- The lower body cover of an indoor serving robot. It hides wheels and battery and takes knocks from chairs and feet.
- Datum: the floor under the middle of the drive axle; x across, y aft.
- Supports: eight M4 threaded spacers. Four have their tops at z = 138 mm, at (±55, -214) and (±204, -150); four at z = 123 mm, at (±92, 228) and (±210, 160).
- Inside: tyres reach x = ±207. Casters swing within 55 mm of (±118, -180) and (±140, 182); the front pair also moves up to 4 mm forward.
- A lidar at (0, -188) needs a free view from z = 141 to 161 ahead of y = -124. A camera ahead of it, with its lens at (0, -230) and z = 162, looks 28 degrees down at the floor close ahead; its view is 100 degrees wide and 45 high.
- The battery leaves aft through a door 192 mm wide at its top edge, z = 105.
- Upper covers start at z = 161 in front and about 127 behind. Ahead of each post they leave an opening up to z = 223 for this part to fill.
- Floor clearance at least 15 mm; at most 550 x 600 mm overall.
- Spilt drinks must not run inward to the battery. 3,000 a year.

PP bends under a kick instead of cracking and is untroubled by mop water. One injection moulding with a 3.4 mm wall goes right round the base, so there are no corner joints to open.

The wall starts 20 mm above the floor and leans in slightly for draft. Above z = 108 it steps in 10 mm to the waist, and ahead of each post it climbs in a hump to fill the opening. The lidar slit cuts under the front of these humps, so the mould needs slides there.

The front ends in a 3 mm floor at z = 141, which rests on the front spacers. A dip in the middle of its edge clears the camera's view, and an upright baffle behind the slit keeps stray light out. Behind, a shelf at z = 126 rests on the other four spacers. A 5 mm kerb along its inner edge turns spills away from the battery.

The doorway is open below and widens downward, so it needs no slide.

CAD program (build123d, mm):

```python
"""Skirt."""

import math
from functools import cache
from build123d import *

BASE_HALF, BASE_WALL, SKIRT_WALL, BASE_STEP = 243, 3, 3.4, 12
BASE_PLAN = [(0, -270, 650), (BASE_HALF, -222, 105), (BASE_HALF, 230, 80), (0, 272, 650), (-BASE_HALF, 230, 80), (-BASE_HALF, -222, 105)]
SKIRT_Z, BAND_Z, WAIST_Z, BASE_TOP = 20, 108, 126, 248
SLIT_Z, SLIT_TOP, SLIT_END = 141, 161, -124
HUMP_REAR, HUMP_FRONT = [(110, 60), (110, 114), (20, 126, 12), (-40, 220, 28)], [(-142, 220, 48), (-186, 60)]
SCALLOP, SCALLOP_R = Pos(0, -246, SLIT_Z - 3.4) * Rot(-45, 0, 0), 60
FOOT_OUT = BASE_HALF - BASE_STEP
FRONT_SPACERS, REAR_SPACERS = [(55, -214), (204, -150)], [(92, 228), (210, 160)]
DOOR_HALF = 97
DOOR_TOP = 106
CUT, KEEP = Mode.SUBTRACT, Mode.INTERSECT
ALL = (-1500, 1500)


def tan(degrees):
    return math.tan(math.radians(degrees))


def grid(a, b, at=(0, 0)):
    """The corners of an a x b rectangle."""
    return [(at[0] + i * a / 2, at[1] + j * b / 2) for j in (-1, 1) for i in (-1, 1)]


def pairs(*points):
    """Each point and its mirror image across the centre plane."""
    return [(side * p[0], *p[1:]) for p in points for side in (1, -1)]


def outline(corners, inset=0):
    """A face from anticlockwise corners with their radii, drawn smaller by inset."""
    points, ends = [Vector(c[0], c[1]) for c in corners], []
    for k, corner in enumerate(corners):
        a, b = (points[k] - points[k - 1]).normalized(), (points[(k + 1) % len(points)] - points[k]).normalized()
        turn = math.atan2(a.cross(b).Z, a.dot(b))
        inward = Vector(-a.Y - b.Y, a.X + b.X).normalized()
        tip = points[k] + inward * (inset / math.cos(turn / 2))
        if len(corner) == 2:
            ends.append([tip])
            continue
        radius = max(corner[2] - inset * math.copysign(1, turn), 0.5)
        reach, sag = radius * abs(math.tan(turn / 2)), radius * (1 / math.cos(turn / 2) - 1)
        ends.append([tip - a * reach, tip + inward * math.copysign(sag, turn), tip + b * reach])
    edges = []
    for k, end in enumerate(ends):
        edges.append(Edge.make_line(ends[k - 1][-1], end[0]))
        if len(end) == 3:
            edges.append(Edge.make_three_point_arc(*end))
    return Face(Wire(edges))


def oblong(w, h, r=0, z=0, at=(0, 0), inset=0):
    """A rectangle with round corners at height z."""
    a, b, d, c = grid(w, h, at)
    return Pos(0, 0, z) * outline([(*p, r) if r else p for p in (a, b, c, d)], inset)


def block(xs, ys, zs, mode=Mode.ADD, at=Location()):
    """A box between two values on each axis."""
    spans = [sorted(s) for s in (xs, ys, zs)]
    add(at * Solid.make_box(*(b - a for a, b in spans), Plane(tuple(a for a, _ in spans))), mode=mode)


def bosses(points, d, start, end, plane=Plane.XY, draft=0, mode=Mode.ADD):
    """Round bosses at points of a plane, d across at start and narrowing by draft toward end."""
    way, length = plane.z_dir * math.copysign(1, end - start), abs(end - start)
    seats = [Plane(plane.from_local_coords((a, b, start)), z_dir=way) for a, b in points]
    add([Solid.make_cone(d / 2, d / 2 - length * tan(draft), length, s) if draft else Solid.make_cylinder(d / 2, length, s) for s in seats], mode=mode)


def holes(points, d, start, end, plane=Plane.XY, draft=0):
    bosses(points, d, start, end, plane, draft, CUT)


def plan(inset, z):
    return Pos(0, 0, z) * outline(BASE_PLAN, inset)


def hump(inset, shift):
    """The skirt's hump seen from the side; shift moves its front edge aft."""
    return outline(HUMP_REAR + [(p[0] + shift, *p[1:]) for p in HUMP_FRONT], inset)


@cache
def skirt_body(wall=0):
    """The skirt: a bevelled band steps in to the waist and climbs into a hump ahead of each post."""
    slope = (WAIST_Z - BAND_Z) / BASE_STEP
    with BuildPart() as body:
        loft([plan(wall - 2, 0), plan(wall - 2, BAND_Z - 4), plan(wall + BASE_STEP - 1, WAIST_Z - 2), plan(wall + BASE_STEP + 1, BASE_TOP)], ruled=True)
        for side in (1, -1):
            loft([Plane.YZ.offset(side * (FOOT_OUT - wall + out)) * hump(out * slope, -0.8 * out) for out in (-24, BASE_STEP + 1)], ruled=True)
        loft([plan(wall, SKIRT_Z - wall), plan(wall + 3, BASE_TOP - 10)], ruled=True, mode=KEEP)
    return body.part


def hump_prism(grow):
    return Solid.extrude(Plane.YZ.offset(-300) * hump(-grow, -7), (600, 0, 0))


SKIRT_SHELF_Y, SKIRT_SHELF_W, FLOOR_HALF, FLOOR_NOTCH_Y = 140, 34, 214, -186
KERB_T, KERB_H = 2.2, 5


def doorway(inset=0):
    """The opening for the battery in the back of the skirt"""
    return outline([(-DOOR_HALF - 6, 0), (DOOR_HALF + 6, 0), (DOOR_HALF, DOOR_TOP, 6), (-DOOR_HALF, DOOR_TOP, 6)], inset)


def scallop(grow=0):
    """The dip in the middle of the slit's lower edge."""
    return SCALLOP * Solid.make_cylinder(SCALLOP_R + grow, 24, Plane((0, -SCALLOP_R, -10)))


def kerb(inset, z, half):
    """A low wall against spills, which follows the rear of the base out to x = half."""
    with BuildPart() as rim:
        loft([plan(inset, z), plan(inset + 0.2, z + KERB_H)], ruled=True)
        loft([plan(inset + KERB_T, z), plan(inset + KERB_T - 0.2, z + KERB_H)], ruled=True, mode=CUT)
        extrude(oblong(2 * half, 200, 0, z, (0, SKIRT_SHELF_Y + 101)), KERB_H, taper=2, mode=KEEP)
    return rim.part


def slit_floor(inset):
    """The floor of the lidar slit; it stays clear of the humps."""
    with BuildSketch() as floor:
        add(plan(inset, 0))
        add(outline([(-300, -300), (300, -300), (300, FLOOR_NOTCH_Y), (FLOOR_HALF, FLOOR_NOTCH_Y), (FLOOR_HALF, SLIT_END),
                     (-FLOOR_HALF, SLIT_END), (-FLOOR_HALF, FLOOR_NOTCH_Y), (-300, FLOOR_NOTCH_Y)]), mode=KEEP)
    return floor.face()


def skirt_reach(less=0):
    """How high the skirt stands: to the slit in front, over the humps, to the waist behind."""
    with BuildPart() as reach:
        add(hump_prism(2.5 - less))
        block((-300, 300), (-320, 320), (-40, WAIST_Z - less))
        block((-300, 300), (-320, SLIT_END), (-40, SLIT_Z - less))
    return reach.part


with BuildPart() as part:
    add(skirt_body())
    add(skirt_reach(), mode=KEEP)
    add(skirt_body(SKIRT_WALL), mode=CUT)
    block(ALL, (-300, SLIT_END), (SLIT_Z, SLIT_TOP), CUT)
    extrude(Pos(0, 0, SLIT_Z) * slit_floor(BASE_STEP + 1), BASE_WALL, dir=(0, 0, -1))
    extrude(oblong(2 * FLOOR_HALF - 2, 2.4, 0, SLIT_Z, (0, SLIT_END - 1.5)), SLIT_TOP - SLIT_Z + 2, taper=1)  # light baffle
    with BuildSketch(Plane.XY.offset(WAIST_Z)) as shelf:
        add(plan(BASE_STEP + 0.5, 0))
        add(plan(BASE_STEP + SKIRT_SHELF_W, 0), mode=CUT)
        split(bisect_by=Plane.XZ.offset(-SKIRT_SHELF_Y), keep=Keep.BOTTOM)
    extrude(shelf.sketch, BASE_WALL, dir=(0, 0, -1))
    add(kerb(BASE_STEP + SKIRT_SHELF_W - KERB_T - 1, WAIST_Z, BASE_HALF))  # the shelf sheds away from the battery bay
    holes(pairs(*FRONT_SPACERS, *REAR_SPACERS), 4.5, BAND_Z, SLIT_Z)
    extrude(Plane.XZ * doorway(), -300, mode=CUT)
    add(scallop(), mode=CUT)

result = part.part
```
